- Finger lever that parks a camera carriage on a rail, upright if need be, against 72 N along the rail.
- Datum: its 3 mm hinge pin, which runs parallel to the rail.
- The rail is 25 mm across. Its axis lies 9.5 mm behind the pin and 20.2 mm below.
- The lever carries a polyurethane roller, 10 mm across and 10.4 mm wide, on a 2.5 × 18 mm pin. Squeezed about 1.6 mm, the roller presses with 190 N; friction on the rail is taken as 0.5.
- The lever must stay closed by itself.
- The carriage offers a stop face 7.6 mm behind the datum and 1.2 mm below, facing down and forward, its normal 50° from level.
- The notch is 19.6 mm wide at the pin. O-rings of 1 mm cord on each side provide drag.
- 5,000 a year, outdoors.

Holding 72 N at a friction of 0.5 needs 144 N, so the roller's 190 N leaves a margin, to be tested.

The hinge and the rail's axis are 22.3 mm apart. With the roller on a 6.8 mm arm, the squeeze peaks at 12.5 + 5 − (22.3 − 6.8) = 2.0 mm on the centre line. The lever then goes 10° further, where the squeeze falls to 1.8 mm, or about 1.6 mm once the pins' play is taken up. Two heels meet the stop face there, and the roller's own push keeps the lever shut.

The lever is 18 mm wide, which leaves 0.8 mm a side for the O-rings. The fork is 10.6 mm wide between arms of 3.7 mm. The roller's pin bears on them with 190 / (2 × 3.7 × 2.5) = 10 MPa, which suits glass-filled nylon.

The 2.6 mm blade curves down in front of the rail to a round tip. The mould opens along the pins, so it forms both pin holes, and a slide clears the fork.

CAD program (CadQuery, mm):

```python
"""Brake lever. Its origin lies on the pin's axis."""

import math
import cadquery as cq

BRAKE_HALF = 9
BRAKE_T = 2.6
BRAKE_TOP, BRAKE_BEND_Y, BRAKE_BEND_R, BRAKE_SLOPE, BRAKE_TAIL = 4.3, -5, 10.6, 17, 13
BRAKE_TIP_HALF, BRAKE_TIP_R = 7.6, 6.5
BRAKE_HUB_R, BRAKE_EYE_R, BRAKE_ARM, BRAKE_ARM_ANGLE, BRAKE_DRAFT = 3.5, 2.7, 6.8, 35, 0.9
HEEL_REACH, HEEL_ANGLE, HEEL_W = 5.8, 50, 2.2
BRAKE_PIN_D = 3
BRAKE_PLAY = 0.15
BRAKE_FORK = 10.6
ROLLER_PIN_D = 2.5


def tan(degrees):
    return math.tan(math.radians(degrees))


def polar(r, degrees, about=(0, 0)):
    return (about[0] + r * math.cos(math.radians(degrees)), about[1] + r * math.sin(math.radians(degrees)))


def drafted(outline):
    """Half the lever's width, from the middle outward, with sharp corners kept along the draft."""
    wire = outline.val()
    end = wire.offset2D(-BRAKE_HALF * tan(BRAKE_DRAFT), "intersection")[0]
    end = end.translate(cq.Vector(BRAKE_HALF, 0, 0))
    return cq.Workplane(obj=cq.Solid.makeLoft([wire, end]))


def peg(d, start, end, draft, place):
    """A drafted round along X, d across at x = start, that grows toward x = end."""
    length = end - start
    return cq.Workplane(
        obj=cq.Solid.makeCone(d / 2, d / 2 + length * tan(draft), length, cq.Vector(start, *place), cq.Vector(1, 0, 0))
    )


BRAKE_EYE = polar(BRAKE_ARM, BRAKE_ARM_ANGLE - 90)


def brake_fork():
    """The room between the brake lever's two arms."""
    depth, length = 40, 16
    growth = 2 * depth * tan(0.7)
    return (
        cq.Workplane("XY", origin=(0, BRAKE_BEND_Y + 0.4 + length / 2, BRAKE_TOP - BRAKE_T + 0.2))
        .rect(BRAKE_FORK, length)
        .workplane(offset=-depth)
        .rect(BRAKE_FORK + growth, length + growth)
        .loft()
    )


heel = [polar(side * HEEL_W / 2, HEEL_ANGLE - 90, polar(HEEL_REACH, HEEL_ANGLE, BRAKE_EYE)) for side in (1, -1)]
centre = (BRAKE_BEND_Y, BRAKE_TOP - BRAKE_BEND_R)
outer, inner = (polar(r, 180 - BRAKE_SLOPE, centre) for r in (BRAKE_BEND_R, BRAKE_BEND_R - BRAKE_T))
outer_tip, inner_tip = (polar(BRAKE_TAIL + 1, 270 - BRAKE_SLOPE, p) for p in (outer, inner))
bend_middle = (270 - BRAKE_SLOPE) / 2

# the fillet between the hub and the underside of the blade
web_r = 0.8
web_z = BRAKE_TOP - BRAKE_T - web_r
web = (-math.sqrt((BRAKE_HUB_R + web_r) ** 2 - web_z**2), web_z)
web_angle = math.degrees(math.atan2(-web[1], -web[0]))

side = (
    cq.Workplane("YZ")
    .moveTo(BRAKE_BEND_Y, BRAKE_TOP - BRAKE_T)
    .lineTo(web[0], BRAKE_TOP - BRAKE_T)
    .threePointArc(polar(web_r, (90 + web_angle) / 2, web), polar(BRAKE_HUB_R, 180 + web_angle))
    .threePointArc((0, -BRAKE_HUB_R), (0.5, math.sqrt(BRAKE_HUB_R**2 - 0.5**2)))
    .lineTo(0.5, BRAKE_TOP - 0.5)
    .threePointArc(polar(0.5, 45, (0, BRAKE_TOP - 0.5)), (0, BRAKE_TOP))
    .lineTo(BRAKE_BEND_Y, BRAKE_TOP)
    .threePointArc(polar(BRAKE_BEND_R, bend_middle, centre), outer)
    .lineTo(*outer_tip)
    .lineTo(*inner_tip)
    .lineTo(*inner)
    .threePointArc(polar(BRAKE_BEND_R - BRAKE_T, bend_middle, centre), (BRAKE_BEND_Y, BRAKE_TOP - BRAKE_T))
    .close()
)
lever = drafted(side)

# the arms that carry the roller, with their heels
front, back = (polar(BRAKE_EYE_R, angle, BRAKE_EYE) for angle in (BRAKE_ARM_ANGLE + 180, -20))
arm = (
    cq.Workplane("YZ")
    .moveTo(*back)
    .threePointArc(polar(BRAKE_EYE_R, (BRAKE_ARM_ANGLE - 180 - 20) / 2, BRAKE_EYE), front)
    .lineTo(*polar(BRAKE_EYE_R, BRAKE_ARM_ANGLE + 180))
    .lineTo(*polar(BRAKE_HUB_R - 0.5, 10))
    .lineTo(*heel[1])
    .lineTo(*heel[0])
    .close()
)
lever = lever.union(drafted(arm))

# the blade narrows to a round tip
blade = cq.Plane(origin=(0, *outer), xDir=(1, 0, 0), normal=(0, *polar(1, 180 - BRAKE_SLOPE)))
tip = (
    cq.Sketch()
    .polygon([
        (-BRAKE_HALF - 0.1, 2),
        (-BRAKE_TIP_HALF, -BRAKE_TAIL),
        (BRAKE_TIP_HALF, -BRAKE_TAIL),
        (BRAKE_HALF + 0.1, 2),
        (-BRAKE_HALF - 0.1, 2),
    ])
    .vertices("<Y")
    .fillet(BRAKE_TIP_R)
    .reset()
)
waste = (
    cq.Workplane(blade)
    .center(0, 2 - (BRAKE_TAIL + 6) / 2)
    .rect(2 * BRAKE_HALF + 4, BRAKE_TAIL + 6)
    .extrude(BRAKE_T + 1.5, both=True)
    .cut(cq.Workplane(blade).placeSketch(tip).extrude(BRAKE_T + 1.5, both=True))
)
lever = lever.cut(waste)

for place, d in (((0, 0), BRAKE_PIN_D), (BRAKE_EYE, ROLLER_PIN_D)):
    lever = lever.cut(peg(d + BRAKE_PLAY, BRAKE_FORK / 2 - 0.5, BRAKE_HALF, 0.6, place))

result = lever.mirror("YZ", union=True).cut(brake_fork())
```
